Design the sliding bar that carries one finger of a gripper and is driven by a pinion; 1,600 are needed a year. It runs in a greased, hard-anodised T-slot, 11 wide and 5.5 high, with a neck 5 wide that opens at 9 above the slot's floor. The slot is 75 long, centred on x = 0, where the jaws close; the bar moves 25 toward +x. The pinion, module 0.5 with 24 teeth, turns about x = 0, 9.5 from the slot's centre line. A 3 mm pin stands 3 out of the floor at x = -8 and must end the opening. The finger takes 50 N along x, 41 above the floor and 9.5 to the pinion's side, and play there must stay near 0.15 mm. The pinion pushes with 91 N, or 248 N in a jam. Hirers change fingers often, so the finger's seat must stand clear of the slot.

Tipping decides the length. At 46.5 long the bar stays inside the slot through its 25 mm of travel, and each end carries about 1.24 x 50 = 62 N.

42CrMo4, tempered, gives strong threads for the finger screws. The bar is milled, toothed, induction hardened along the teeth, then ground to run in its own slot with 0.015. The flange guides it in height and the neck sideways.

The top is 11 up, so the finger's seat stands 2 clear of the slot. It has two M2.5 threads 10 apart with a dowel hole midway. Their drilled ends stay 2 above the groove underneath.

That groove, 3.6 wide and 3.3 deep, runs over the stop pin and ends where the opening reaches 25. Groove and teeth are both open at the nose, so with the finger off the pinion can wind the bar about 10 back past its shut place, where the teeth let go. The tail then stands about 9 out of the slot, and the bar is drawn out by hand.

The part in CadQuery (millimetres):

```python
"""Rack. x = 0 lies on the gripper's centre line when the jaws are shut; the teeth look along +y.
Teeth and stop groove run out at the nose: with the fingers off, the pinion winds both racks in or out at the open ends of the slots."""

import math
import cadquery as cq

SEAM = 0.3
LEAD_IN = 0.4
MOUTH = 0.2
PITCH = {2: 0.4, 2.5: 0.45, 3: 0.5, 12: 1.5}
DRILL_PAST, REAM_STOCK = 1, 0.2  # a pilot hole runs past its thread or reamed length, and is under the reamer's size
DOWEL_IN = 4.5
JAW_DOWEL_HOLE = 2.02
SLOT_Y = 9.5
SLOT_H = 5.5
NECK_W = 5
STOP_D = 3
STOP_X = 8
STROKE = 25  # of each jaw
MODULE, TEETH, PRESSURE_ANGLE, BACKLASH = 0.5, 24, 20, 0.05  # backlash comes off each of the two
PITCH_R, TOOTH_PITCH = MODULE * TEETH / 2, math.pi * MODULE
RACK_PLAY = 0.04  # as milled; hard anodising takes 0.025 of it, and each rack is ground to run in its own slot with 0.015
RACK_FLANGE, RACK_NECK = SLOT_H - RACK_PLAY, NECK_W - RACK_PLAY  # the flange guides it in height, the neck sideways
RACK_W, RACK_H, RACK_TAIL, RACK_NOSE = 10.8, 11, -37, 9.5
PITCH_Y = SLOT_Y - PITCH_R  # the pitch line, from the rack's middle
RELIEF_PAST, RELIEF_R = 6.5, 2  # the toothed length is set back, and runs past the pinion at the open end of the stroke
GAPS = range(-18, 7)  # tooth gaps, counted from the one on the centre line when shut
STOP_GROOVE_W, STOP_GROOVE_DEPTH = 3.6, 3.3
JAW_X, JAW_PITCH, JAW_THREAD = 1.75, 10, 4.7
JAW_SCREWS = [JAW_X - JAW_PITCH / 2, JAW_X + JAW_PITCH / 2]


def bore(part, spots, d, depth, pilot):
    """Holes down from the workplane, each with a chamfer at its mouth and a pilot hole running past it."""
    return (
        part.pushPoints(spots)
        .cskHole(d, d + 2 * MOUTH, 90, depth)
        .pushPoints(spots)
        .hole(pilot, depth + DRILL_PAST)
    )


def tapped(part, spots, size, depth):
    return bore(part, spots, size, depth, size - PITCH[size])


def reamed(part, spots, d, depth):
    return bore(part, spots, d, depth, round(d - REAM_STOCK, 1))


length, middle = RACK_NOSE - RACK_TAIL, (RACK_NOSE + RACK_TAIL) / 2
flank = math.tan(math.radians(PRESSURE_ANGLE))
half_gap = TOOTH_PITCH / 4 + BACKLASH / 2

flange = (
    cq.Workplane("XY", origin=(middle, 0, 0))
    .box(length, RACK_W, RACK_FLANGE, centered=(True, True, False))
    .edges("|Z")
    .chamfer(LEAD_IN)
    .faces("<Z")
    .edges()
    .chamfer(SEAM)
)
neck = (
    cq.Workplane("XY", origin=(middle, 0, RACK_FLANGE))
    .box(length, RACK_NECK, RACK_H - RACK_FLANGE, centered=(True, True, False))
    .edges("|Z")
    .chamfer(LEAD_IN)
    .faces(">Z")
    .edges()
    .chamfer(SEAM)
)

relief = (
    cq.Workplane("XY", origin=(-STROKE - RELIEF_PAST, PITCH_Y + MODULE, 0))
    .box(length, RACK_W, RACK_FLANGE, centered=False)
    .edges("|Z")
    .fillet(RELIEF_R)
)
root, mouth = half_gap - 1.25 * MODULE * flank, half_gap + 1.25 * MODULE * flank
gap = (
    cq.Workplane("XY")
    .polyline([(-root, -1.25 * MODULE), (root, -1.25 * MODULE), (mouth, 1.25 * MODULE), (-mouth, 1.25 * MODULE)])
    .close()
    .extrude(RACK_FLANGE)
    .val()
)
gaps = (
    cq.Workplane("XY")
    .pushPoints([(k * TOOTH_PITCH, PITCH_Y) for k in GAPS])
    .eachpoint(lambda loc: gap.moved(loc))
)

# the stop pin ends the opening at the tail of this groove
stop_groove = (
    cq.Workplane("XY")
    .center(-STOP_X - STROKE - STOP_D / 2 + length / 2, 0)
    .slot2D(length, STOP_GROOVE_W)
    .extrude(STOP_GROOVE_DEPTH)
)

rack = flange.union(neck).cut(relief).cut(gaps).cut(stop_groove)
rack = rack.copyWorkplane(cq.Workplane("XY", origin=(0, 0, RACK_H)))
rack = tapped(rack, [(x, 0) for x in JAW_SCREWS], 2.5, JAW_THREAD)
rack = reamed(rack, [(JAW_X, 0)], JAW_DOWEL_HOLE, DOWEL_IN)

result = rack
```
